Under the root of a manipulator's arm is an opening for fitting and service, and it needs a cover that also carries the air receiver. Measured from the slewing axis, the opening runs from −116 to 220 mm along the arm and is 190 mm wide. The floor round it has four M6 threads, at −70 and 170 mm along and 104 mm to each side.

The receiver weighs 3.6 kg and stands inside on two saddles, with M6 threads at −30 and 130 mm along and 50 mm to each side. Its 14 mm drain cock points down at 50 mm, on the centre line, and must be reachable from below. Fitters take cover and receiver off together, overhead. Thirty a year.

A fitter holds this overhead, so it should be light. The receiver weighs only 35 N. Even taken as one force mid-span over the 208 mm between the screw rows, it stresses a 180 mm wide strip of 3 mm sheet to about 7 MPa. So I use 3 mm S355, laser-cut flat, with no folds or frame.

The plate is 356 × 230 mm. It overlaps the opening by 10 mm at the ends and 20 mm at the sides, where the screws are. Corners are rounded to 20 mm, for hands.

Eight 6.6 mm holes take M6 screws from below: four into the floor, four into the saddles. The receiver can be screwed on at the bench, and the whole set then goes up in one lift. A 20 mm hole leaves 3 mm all round the drain cock, so water can be let off without opening anything. It is painted on its own, since nothing is welded to it.

The part in build123d (millimetres):

```python
"""Root hatch."""

from math import radians, sin, tan
from build123d import *

CLEAR = {3: 3.4, 4: 4.5, 5: 5.5, 6: 6.6, 8: 9, 10: 11, 12: 13.5, 16: 17.5, 20: 22, 24: 26}  # ISO 273 medium
HATCH, HATCH_T = (-116, 220, 190), 3  # from, to, width
HATCH_SCREWS = [(x, y) for x in (-70, 170) for y in (-104, 104)]
RECEIVER_X = 50
RECEIVER_FEET = (160, 100)
RECEIVER_SCREWS, DRAIN_D = [(RECEIVER_X + i * RECEIVER_FEET[0] / 2, j * RECEIVER_FEET[1] / 2) for i in (-1, 1) for j in (-1, 1)], 14


def outline(corners):
    """A face inside corners (x, y) or (x, y, radius)."""
    stops = []
    for before, corner, after in zip(corners[-1:] + corners[:-1], corners, corners[1:] + corners[:1]):
        point = Vector(*corner[:2])
        back, ahead = (Vector(*before[:2]) - point).normalized(), (Vector(*after[:2]) - point).normalized()
        half = radians(back.get_angle(ahead)) / 2
        if len(corner) > 2:
            reach = corner[2] / tan(half)
            stops.append((point + back * reach, point + (back + ahead).normalized() * corner[2] * (1 / sin(half) - 1), point + ahead * reach))
        elif half < radians(89.9):
            stops.append((point,))
    edges = []
    for stop, following in zip(stops, stops[1:] + stops[:1]):
        if len(stop) == 3:
            edges.append(Edge.make_three_point_arc(*stop))
        edges.append(Edge.make_line(stop[-1], following[0]))
    face = Face(Wire(edges))
    return face if face.normal_at().Z > 0 else -face


def oblong(x0, x1, y0, y1, *radius):
    return outline([(x0, y0, *radius), (x1, y0, *radius), (x1, y1, *radius), (x0, y1, *radius)])


def holes(d, *places):
    with Locations(*places):
        Hole(d / 2)


with BuildPart() as plate:
    extrude(oblong(HATCH[0] - 10, HATCH[1] + 10, -HATCH[2] / 2 - 20, HATCH[2] / 2 + 20, 20), HATCH_T)
    holes(CLEAR[6], *HATCH_SCREWS, *RECEIVER_SCREWS)
    holes(DRAIN_D + 6, (RECEIVER_X, 0))

result = plate.part
```
